- A sweeping broom swings 30 degrees each way between two level decks, 132 apart, on a carrier's hitch frame. This is one deck; both are alike.
- Datum: the king pin's axis, x forward.
- King pin and ram pin: both 24.96 diameter, the second at x 85. Each goes through both decks.
- Each pin is kept from turning by a flag held with an M8 bolt, 50 to the left of the king pin and 50 to the right of the other.
- The hitch frame's upright plate, 576 wide, has its front face at x −75.5.
- The broom's 172 kg hang up to 480 ahead of the king pin.
- The swing ram puts up to 21.5 kN on its pin. It acts below mid-height, so the lower deck takes 12.4 kN of that.
- Outdoors, salt and grit. 80 a year.

The broom's weight tries to tip the decks apart: 172 kg × 9.81 × 0.48 m / 0.1415 m = 5.7 kN, pushing one deck and pulling the other in its own plane. The ram adds up to 12.4 kN, also in plane. Flat plate is good at that, so each deck is 9.53 mm S355, laser-cut. The ram's pin presses on its hole with 12.4 kN / (25 × 9.53) = 52 MPa.

At the rear the deck runs the full 576 of the upright plate, for the longest weld. The front corners carry no pin, so they are cut away at 45 degrees to a nose 185 ahead of the king pin, and rounded.

Pin holes are 25.4. The two flag holes are tapped M8 in the plate. Both decks have them, so that one piece serves above and below. Two windows of 46 × 132 lie near the rear edge.

The part in build123d (millimetres):

```python
"""Swing deck."""

from build123d import *

T10 = 9.53
PIN_HOLE = 25.4
HEAD_X = 1480
HEAD_HALF = 288
DECK_CORNER = 15
DECK_NOSE = 185
DECK_WINDOW = (46, 132)
DECK_WINDOW_AT = (-40, 106)
KING_X = 1565
SWING_PIN_X = 85
FLAG_L = 50


def both_sides(half):
    """A whole outline from its left half."""
    return [(a, -b) for a, b in half] + half[::-1]


def holes(points, d):
    """Round holes in the open sketch."""
    with Locations(*[tuple(p) for p in points]):
        Circle(d / 2, mode=Mode.SUBTRACT)


def outline(*points):
    """A polygon in the open sketch, whichever way round it is listed."""
    area = sum(p[0] * q[1] - p[1] * q[0] for p, q in zip(points, points[1:] + points[:1]))
    Polygon(*(points if area > 0 else points[::-1]), align=None)


DECK_REAR = HEAD_X + T10 - KING_X

with BuildPart() as part:
    with BuildSketch() as sketch:
        outline(*both_sides([(DECK_REAR, HEAD_HALF), (DECK_CORNER, HEAD_HALF), (DECK_NOSE, HEAD_HALF - DECK_NOSE + DECK_CORNER)]))
        fillet(sketch.vertices().group_by(Axis.X)[-1], 60)
        fillet(sketch.vertices().group_by(Axis.X)[1], 20)
        with Locations(*both_sides([DECK_WINDOW_AT])):
            RectangleRounded(*DECK_WINDOW, 8, mode=Mode.SUBTRACT)
        holes([(0, 0), (SWING_PIN_X, 0)], PIN_HOLE)
        holes([(0, FLAG_L), (SWING_PIN_X, -FLAG_L)], 8)
    extrude(amount=T10)

result = part.part
```
